Please design the lid over the front bay of a drone's fuselage. It comes off at every battery change.

The fuselage is an ABS tube, 60 mm outer radius, 1.5 mm wall. The opening is 215 mm long and reaches 70° down each side from the top. Its corners have 12 mm radius aft and 2 mm forward. Under each end stands a frame of 58.3 mm radius that reaches 3 mm into the opening. Under each long edge a sill of 58.4 mm radius starts at 68°.

Four bought quarter-turn latches hold the lid. Each has an M8 barrel with two flats 7 mm apart, an 11 mm head and a 10 mm nut. Its cam reaches 14 mm and closes under a flat on the frame, which faces 61° from the top.

In flight, suction lifts the lid with about 10 N. It stands in the sun, next to the tube. 200 a year.

The lid continues the tube, so it is the same 1.5 mm ABS: it lies flush and grows with the tube in the sun. It is laser-cut flat with its four holes, then rolled hot to a 60 mm outer radius.

I leave 0.5 mm to the opening all round, which makes it 214 mm long. The corners shrink by the same amount, to 11.5 and 1.5 mm. It covers less than half the tube, so it lifts straight off.

The latches sit 11 mm in from the opening's ends, 193 mm apart, where a 14 mm cam reaches well under the frame. At 61° their nuts also clear the sills. Each hole is a double D, 8.2 mm across and 7.2 mm between its flats, so the barrel can't turn when the stud is turned. Four latches share 10 N of suction. The ends rest on the frames and the long edges on the sills, so the thin sheet needs no ribs.

The model, in CadQuery:

```python
"""Front hatch."""

import math
import cadquery as cq

SLOT_PLAY = 0.2  # latch barrels in their holes
BODY_R, BODY_WALL = 60, 1.5
BORE_R = BODY_R - BODY_WALL
REAR_HATCH, FRONT_HATCH = (279, 519), (590, 805)
HATCH_ANGLE, HATCH_GAP = 70, 0.5
HATCH_CORNERS = {REAR_HATCH: (12, 12), FRONT_HATCH: (12, 2)}  # aft and forward
LATCH_ANGLE, LATCH_INSET = 61, 11
LATCH_THREAD = 8
LATCH_FLATS = 7


def on_skin(x, angle, r=BODY_R):
    """A place on the fuselage, z outward; the angle runs from the top toward the left."""
    return cq.Location((0, 0, 0), (1, 0, 0), -angle) * cq.Location((x, 0, r))


def shell_sector(x0, x1, r0, r1, half_angle, corners):
    """A piece of a tube about X, centred on the top; corners: their radii aft and forward."""
    aft, forward = corners
    return (
        cq.Workplane("XZ")
        .polyline([(x0, r0), (x1, r0), (x1, r1), (x0, r1)])
        .close()
        .revolve(2 * half_angle, (0, 0, 0), (1, 0, 0))
        .rotate((0, 0, 0), (1, 0, 0), -half_angle)
        .faces("<X").edges("%LINE").fillet(aft)
        .faces(">X").edges("%LINE").fillet(forward)
    )


HATCH_HALF = HATCH_ANGLE - math.degrees(HATCH_GAP / BODY_R)


def double_d(depth, play=0):
    """A latch barrel's section, depth each way; the flats keep it from turning in the hatch."""
    flats = cq.Workplane("XY").box(LATCH_FLATS + play, 2 * LATCH_THREAD, 2 * depth)
    return (
        cq.Workplane("XY")
        .circle((LATCH_THREAD + play) / 2)
        .extrude(depth, both=True)
        .intersect(flats)
    )


ends = FRONT_HATCH

half = (ends[1] - ends[0]) / 2
lid = shell_sector(
    HATCH_GAP - half, half - HATCH_GAP, BORE_R, BODY_R, HATCH_HALF,
    [r - HATCH_GAP for r in HATCH_CORNERS[ends]],
)
hole = double_d(2 * BODY_WALL, SLOT_PLAY).val()
for i in (1, -1):
    for k in (1, -1):
        lid = lid.cut(cq.Workplane(obj=hole.moved(on_skin(i * (half - LATCH_INSET), k * LATCH_ANGLE))))

result = lid
```
